Where a welding robot's forearm turns in the mouth of its elbow, a gap is left that grinding dust must not enter, and this part closes it. The elbow's flat end face is a ring from 160 to 175 mm in diameter, and wider on one side. Facing it, the forearm's shoulder stands about 2 mm away at the 160 diameter and about 3 mm near its 174 rim, and turns 180° each way at up to 330°/s; the part may add next to no friction, sees no grease pressure, and is needed 200 times a year.

The gap isn't even: it opens from 2 to about 3 mm across the ring. A hard seal would need a machined track on the forearm. Wool felt, 3 mm thick, takes up the difference: it is squeezed by about 1 mm at its inner edge and just touches near the rim. It rubs lightly at 330°/s × 80 mm = 0.46 m/s and holds back dust, which is all that is asked.

The ring is 173 mm outside and 160 inside. So it lies wholly on the elbow's end face, where it is glued, and stays about 1 mm inside that face's outer edge. The laser cuts it from sheet; for 200 a year a punch isn't worth making.

The model, in build123d:

```python
"""Mouth felt."""

import math
from build123d import *

LEAD_IN = 0.5
O_RING_LEAD = (2, 30)  # length and angle of the lead-in of a bore that an O-ring enters
DRILL_POINT = 0.3  # height of a 118 degree point, in diameters
PITCH = {3: 0.5, 4: 0.7, 5: 0.8, 6: 1, 8: 1.25, 10: 1.5, 12: 1.75, 16: 2}
TAP_DRILL = {3: 2.5, 4: 3.3, 5: 4.2, 6: 5, 8: 6.8, 10: 8.5, 12: 10.2}
Z = Vector(0, 0, 1)


def up(place, h):
    return place * Pos(0, 0, h)


def polar(r, degrees):
    return r * math.cos(math.radians(degrees)), r * math.sin(math.radians(degrees))


MOUTH_FELT = (173, 160, 3)  # shuts the gap round the forearm's root


def outline(*corners):
    """A polygon of (u, v) or (u, v, radius) corners."""
    points, edges, ends = [Vector(c[0], c[1]) for c in corners], [], []
    for k, corner in enumerate(corners):
        here, r = points[k], corner[2] if len(corner) > 2 else 0
        back, on = (points[k - 1] - here).normalized(), (points[(k + 1) % len(points)] - here).normalized()
        half = math.radians(back.get_angle(on)) / 2
        ends.append((here + back * (r / math.tan(half)), here + (back + on).normalized() * (r / math.sin(half) - r), here + on * (r / math.tan(half))) if r else (here, None, here))
    for (start, middle, end), following in zip(ends, ends[1:] + ends[:1]):
        edges += [Edge.make_three_point_arc(start, middle, end)] if middle else []
        edges += [Edge.make_line(end, following[0])] if (following[0] - end).length > 1e-6 else []
    face = Face(Wire(edges))
    return face if face.normal_at().Z > 0 else -face


def wrapped(circles, inset=0.0):
    """The outline of a band drawn anticlockwise round (u, v, radius) circles; a negative radius is hollow."""
    circles, normals, edges = [(Vector(u, v), r - inset) for u, v, r in circles], [], []
    for (a, ra), (b, rb) in zip(circles, circles[1:] + circles[:1]):
        normals.append(math.degrees(math.atan2((b - a).Y, (b - a).X) - math.acos((ra - rb) / (b - a).length)))
    for k, (centre, r) in enumerate(circles):
        sweep = (normals[k] - normals[k - 1]) % 360 - (360 if r < 0 else 0)
        arc = [centre + Vector(*polar(r, normals[k - 1] + sweep * share)) for share in (0, 0.5, 1)]
        following, reach = circles[(k + 1) % len(circles)]
        edges += [Edge.make_three_point_arc(*arc), Edge.make_line(arc[2], following + Vector(*polar(reach, normals[k])))]
    return Face(Wire(edges))


def stadium(d, length):
    return wrapped([(-length / 2, 0, d / 2), (length / 2, 0, d / 2)])


def disc(d):
    return Face(Wire.make_circle(d / 2))


def prism(face, h0, h1, on=Location(), mode=Mode.ADD):
    extrude(up(on, h0) * face, h1 - h0, dir=Plane(on).z_dir, mode=mode)


def drill_size(holes):
    """The drill and its depth at full diameter."""
    if holes.kind == "tap":
        return holes.d - holes.pitch if holes.pitch else TAP_DRILL[holes.d], holes.depth + 2.5 * (holes.pitch or PITCH[holes.d])
    return (round(holes.d - 0.2, 1), holes.depth + 1) if holes.kind == "ream" else (holes.d, holes.depth)


def machine(*sets):
    """Cuts drilled, tapped and reamed holes, seats with a lead-in, spot faces and slots."""
    for holes in sets:
        r, depth, (drill, drilled), (lead, angle) = holes.d / 2, holes.depth, drill_size(holes), O_RING_LEAD
        point = [(drill / 2, -drilled), (0, -drilled - DRILL_POINT * drill)]
        profile = {"face": [(0, depth), (r, depth), (r, 0), (0, 0)],
                   "seat": [(0, 0.01), (r + LEAD_IN + 0.01, 0.01), (r, -LEAD_IN), (r, -depth), (0, -depth)],
                   "gland": [(0, 0.01), (r + (lead + 0.01) * math.tan(math.radians(angle)), 0.01), (r, -lead), (r, -depth), (0, -depth)],
                   "drill": [(0, 0.01), (r, 0.01), *point]}.get(holes.kind) or [(0, 0.01), (r, 0.01), (r, -depth), (drill / 2, -depth), *point]
        if holes.kind == "slot":
            cutter = Solid.extrude(Pos(0, 0, -depth) * stadium(holes.d, holes.length), Z * (depth + 0.5))
        else:
            cutter = Solid.revolve(Rot(90, 0, 0) * outline(*profile), 360, Axis.Z)
        add([place * cutter for place in holes.places], mode=Mode.SUBTRACT)


def blank(shape, *holes, slots=(), windows=()):
    """A flat outline less (u, v, d) holes, (u, v, d, length) slots along u, and other windows."""
    with BuildSketch() as flat:
        add(shape)
        for u, v, d in holes:
            with Locations((u, v)):
                Circle(d / 2, mode=Mode.SUBTRACT)
        for u, v, d, length in slots:
            with Locations((u, v)):
                SlotCenterToCenter(length, d, mode=Mode.SUBTRACT)
        for window in windows:
            add(window, mode=Mode.SUBTRACT)
    return flat.sketch.face()


def plate(face, thickness, *machined):
    with BuildPart() as piece:
        prism(face, 0, thickness)
        machine(*machined)
    return piece.part


def mouth_felt_blank():
    return blank(disc(MOUTH_FELT[0]), (0, 0, MOUTH_FELT[1]))


result = plate(mouth_felt_blank(), MOUTH_FELT[2])
```
